A terminal's plastic cap screws down by hand to clamp a bare wire. This part is the thread inside the cap, and its lower face does the clamping. Heights are from the post's clamping shoulder.

- Post: shoulder 7.4 mm across; plain neck up to 1.8 mm; thread M6 × 0.75 from there to 14.7 mm.
- Cap: ABS, 15.2 mm tall, 12.8 mm across at the foot and 11 mm at the top, with grip flutes. A plug enters from above.
- Wire up to 1.2 mm thick, laid across the shoulder.
- Tightening torque 0.5 N·m; sideways push 50 N at the cap's top.
- Must not turn or pull out of the cap.
- Two per instrument, 40,000 a year.

Plastic threads would wear and creep under repeated clamping, so the thread is brass C360, turned, knurled and tapped from bar. The cap is moulded over it.

The sleeve is 8 mm long. The post's thread starts 1.8 mm up, so 6.2 mm, about eight turns, engages when the cap is down. The outside is 7.6 mm: it covers the 7.4 mm shoulder, leaves 0.8 mm of metal outside the thread (0.5 mm at the groove), and leaves 2.6 mm of plastic at the cap's foot before the flutes.

The full torque passes through the outer surface, and a smooth one could turn or pull out of the cap. So the upper 6 mm has a straight knurl, finished to 7.6 mm across the crests: 24 notches, 1 mm apart, 0.25 mm deep and 0.48 mm wide. The ABS that fills them carries the torque at a shear of 500 / (24 × 0.48 × 6 × 3.8) = 1.9 MPa, where it stands about 20.

The knurl runs out in a groove 1 mm wide and 0.3 mm deep, which keeps the sleeve from pulling out. Its upper side bears on the ABS with 5.4 mm², so a pull of 100 N would press at 19 MPa, and ABS yields at about 40. The lowest 1 mm is plain, as notches there would cut the lower face back to 7.1 mm, short of the shoulder's edge. Both ends are square, so the lower face presses the wire flat on the shoulder.

The part in FreeCAD (millimetres):

```python
"""Cap insert."""

import FreeCAD as App
import Part
from FreeCAD import Vector

INSERT_D = 7.6
INSERT_H = 8
POST_THREAD = 6
KNURL_NOTCHES = 24
KNURL_DEEP = 0.25
GROOVE_Z = 1  # the foot below it stays plain, to cover the post's shoulder
GROOVE_H = 1
GROOVE_DEEP = 0.3

bore = POST_THREAD
outside = INSERT_D
height = INSERT_H

# The groove keeps the insert from pulling out of the cap, the knurl from turning in it
groove = Part.makeCylinder(outside, GROOVE_H, Vector(0, 0, GROOVE_Z)).cut(
    Part.makeCylinder(outside / 2 - GROOVE_DEEP, GROOVE_H, Vector(0, 0, GROOVE_Z))
)

knurl_z = GROOVE_Z + GROOVE_H / 2  # runs out in the groove
corners = [
    Vector(outside / 2 + KNURL_DEEP, 0, knurl_z),
    Vector(outside / 2, KNURL_DEEP, knurl_z),
    Vector(outside / 2 - KNURL_DEEP, 0, knurl_z),
    Vector(outside / 2, -KNURL_DEEP, knurl_z),
]
notch = Part.Face(Part.makePolygon(corners + corners[:1])).extrude(Vector(0, 0, height))
knurl = [
    notch.rotated(Vector(0, 0, 0), Vector(0, 0, 1), i * 360 / KNURL_NOTCHES)
    for i in range(KNURL_NOTCHES)
]

result = Part.makeCylinder(outside / 2, height).cut(Part.makeCylinder(bore / 2, height))
result = result.cut(groove).cut(knurl)
Part.show(result)
```
